A servo motor needs a cover, 5,000 a year, that encloses the coupling behind its rear shield and carries a position encoder, sealed against coolant splash. Taking the joint face with the shield as datum, the shield offers an 84 mm register 5.5 deep and M4 threads at (±40, ±24) from the shaft axis, in a 92 mm body; the encoder's 58 mm flange seats 24 behind, with a 50 mm pilot 4 long and three M3 clamps on a 33 mm radius, at 30°, 150° and 270°. The 19 mm coupling turns inside to 16 behind the datum, and a hex key must reach its clamp screw, 13 behind, from one side after the encoder is fitted.

The cover is a hollow box with bosses, so it is die-cast in A380 and turned only at the lip and encoder seat. The 83.97 mm lip, 5 mm long, centres it in the shield and carries an O-ring. At the back, a 54 mm recess 1.2 mm deep round the 50 mm pilot bore squeezes a 1.5 mm O-ring by a fifth.

The rear wall is 4.5 mm. The M3 clamp holes are drilled 8 mm deep, so bosses inside keep them blind. Cores hollow the eight shoulders beside the corner recesses, leaving floors under the M4 heads.

For the key there is an M12 × 1 hole in the side, centred 10 mm behind the joint. An inner boss gives it about 6 mm of thread, and a 16.5 mm counterbore 3 mm deep sinks the plug's head into the side.

The part in CadQuery (millimetres):

```python
"""Rear cover."""

import math
import cadquery as cq

BODY = 92
HALF = BODY / 2
FLAT = 30  # half width of a side, between two corner recesses
EDGE_R, RECESS_R = 3, 5
COVER_LENGTH = 24
COVER_SCREW = (40, 24)
M4_CLEAR = 4.5
M4_HEAD_BORE = 7.5
PITCH = {2.5: 0.45, 3: 0.5, 4: 0.7, 5: 0.8}
DRILL_POINT = 140
STOCK = 0.5  # left on faces that are machined
DRAFT, CORE_DRAFT = 1, 3  # the sides taper for the die
POCKET = [(43.6, 10.5, 1.3), (43.6, 27.9, 1.5), (34.3, 27.9, 1.5)]  # cores out a shoulder beside a corner recess
POCKET_DRAFT, FLOOR_R = 2, 0.55
REGISTER_D = 84
REGISTER_PLAY = 0.03
LIP_LENGTH, LIP_BORE = 5, 79
LIP_R = (REGISTER_D - REGISTER_PLAY) / 2
GROOVE_D, GROOVE_FROM, GROOVE_WIDTH = 81.6, 1.2, 2
LEAD_IN = 0.5
SEAT_FLOOR = 3
M3_DEPTH = 6
M3_DRILLED = 8
PILOT_D = 50
CLAMP_R = 33
CLAMP_ANGLES = (30, 150, 270)
COVER_WALL, SEAT_RING_D, SEAT_RING_DEPTH, COVER_SCREW_SEAT = 4.5, 54, 1.2, 4.5
SIDE_PLUG_Z = -10
SIDE_BORE_D = 16.5
SIDE_BORE_DEPTH = 3
SIDE_THREAD = 12
SIDE_BOSS_X, SIDE_BOSS_WIDTH, SIDE_BOSS_Z = -36.6, 16, -2


def polar(r, angle):
    return r * math.cos(math.radians(angle)), r * math.sin(math.radians(angle))


def four(x, y):
    return [(x, y), (-x, y), (-x, -y), (x, -y)]


def quarter_turns(points):
    """The points at each of the four quarter turns."""
    turns = [points]
    for _ in range(3):
        turns.append([(-y, x, *r) for x, y, *r in turns[-1]])
    return turns


def outline(points):
    """A polygon with its rounded corners."""
    sketch = cq.Sketch().polygon([p[:2] for p in [*points, points[0]]])
    for x, y, *radius in points:
        if radius:
            sketch = sketch.vertices(cq.selectors.NearestToPointSelector((x, y, 0))).fillet(radius[0]).reset()
    return sketch


def turned(points):
    """A round piece, from half of its section."""
    return cq.Workplane("XZ").placeSketch(outline(points)).revolve(360, (0, 0, 0), (0, 1, 0))


def drafted(points, z, depth, draft):
    """An outline carried down from z, narrowing by the draft."""
    top = outline(points).faces().val().outerWire().moved(cq.Location((0, 0, z)))
    narrowed = top.offset2D(-depth * math.tan(math.radians(draft)), "intersection")[0]
    return cq.Workplane(obj=cq.Solid.makeLoft([top, narrowed.moved(cq.Location((0, 0, -depth)))]))


def body_corners():
    return sum(quarter_turns([(HALF, FLAT, EDGE_R), (FLAT, FLAT, RECESS_R), (FLAT, HALF, EDGE_R)]), [])


def pocket_cores(depth):
    """The cores of the four shoulders at the sides."""
    core = drafted(POCKET, STOCK, depth, POCKET_DRAFT).faces("<Z").edges().fillet(FLOOR_R)
    return core.mirror("XZ", union=True).mirror("YZ", union=True)


def tapped_hole(thread, thread_depth, depth):
    """A drilled hole along z with the drill's point, and its thread."""
    r = (thread - PITCH[thread]) / 2
    point = r / math.tan(math.radians(DRILL_POINT / 2))
    return turned([(0, 0), (thread / 2, 0), (thread / 2, thread_depth), (r, thread_depth), (r, depth), (0, depth + point)])


CLAMP_HOLES = [polar(CLAMP_R, angle) for angle in CLAMP_ANGLES]
COVER_LIP = [(0, 0), (LIP_R, 0), (LIP_R, GROOVE_FROM), (GROOVE_D / 2, GROOVE_FROM),
             (GROOVE_D / 2, GROOVE_FROM + GROOVE_WIDTH), (LIP_R, GROOVE_FROM + GROOVE_WIDTH),
             (LIP_R, LIP_LENGTH - LEAD_IN), (LIP_R - LEAD_IN, LIP_LENGTH), (0, LIP_LENGTH)]
COVER_BORE = [(0, -COVER_LENGTH), (SEAT_RING_D / 2, -COVER_LENGTH), (SEAT_RING_D / 2, -COVER_LENGTH + SEAT_RING_DEPTH),
              (PILOT_D / 2 + 0.3, -COVER_LENGTH + SEAT_RING_DEPTH), (PILOT_D / 2, -COVER_LENGTH + SEAT_RING_DEPTH + 0.3),
              (PILOT_D / 2, -COVER_LENGTH + COVER_WALL + 1), (0, -COVER_LENGTH + COVER_WALL + 1)]

floor, lip_end = -COVER_LENGTH + COVER_WALL, LIP_LENGTH + STOCK

# the drafted body, faced at both ends, and its lip
cover = (
    drafted(body_corners(), STOCK, COVER_LENGTH + 2 * STOCK, DRAFT)
    .intersect(cq.Workplane("XY").box(2 * BODY, 2 * BODY, COVER_LENGTH).translate((0, 0, -COVER_LENGTH / 2)))
    .union(turned(COVER_LIP))
)

# room for the coupling, bosses for the encoder clamps
cover = cover.cut(turned([(0, lip_end), (LIP_BORE / 2, lip_end), (LIP_BORE / 2 - 0.9, floor, 2), (0, floor)]))
clamp_bosses = (
    cq.Workplane("XY", origin=(0, 0, floor - 1))
    .polarArray(CLAMP_R + 2.5, CLAMP_ANGLES[0], 360, len(CLAMP_ANGLES))
    .slot2D(5 + 8, 8)
    .extrude(7, taper=CORE_DRAFT + 1)
)
# boss for the side plug's thread
side_boss = (
    cq.Workplane("XY", origin=(SIDE_BOSS_X - 3, 0, floor - 1))
    .placeSketch(cq.Sketch().rect(6, SIDE_BOSS_WIDTH).vertices().fillet(1).reset())
    .extrude(SIDE_BOSS_Z - floor + 1, taper=DRAFT)
)
cover = cover.union(clamp_bosses).union(side_boss)

side_pockets = pocket_cores(COVER_LENGTH + STOCK - COVER_SCREW_SEAT - SEAT_FLOOR)
end_pockets = pocket_cores(COVER_LENGTH - COVER_WALL).rotate((0, 0, 0), (0, 0, 1), 90)
cover = cover.cut(side_pockets).cut(end_pockets).cut(turned(COVER_BORE))

back = cq.Workplane(cq.Plane((0, 0, -COVER_LENGTH), (1, 0, 0), (0, 0, -1)))
cover = cover.copyWorkplane(back).pushPoints(four(*COVER_SCREW)).cboreHole(M4_CLEAR, M4_HEAD_BORE, COVER_SCREW_SEAT)
for x, y in CLAMP_HOLES:
    cover = cover.cut(tapped_hole(3, M3_DEPTH, M3_DRILLED).translate((x, y, -COVER_LENGTH)))

# way in to the coupling's clamp screw
side = cq.Workplane(cq.Plane((-HALF, 0, SIDE_PLUG_Z), (0, 1, 0), (-1, 0, 0)))
cover = cover.copyWorkplane(side).pushPoints([(0, 0)]).cboreHole(SIDE_THREAD, SIDE_BORE_D, SIDE_BORE_DEPTH, depth=11)

result = cover
```
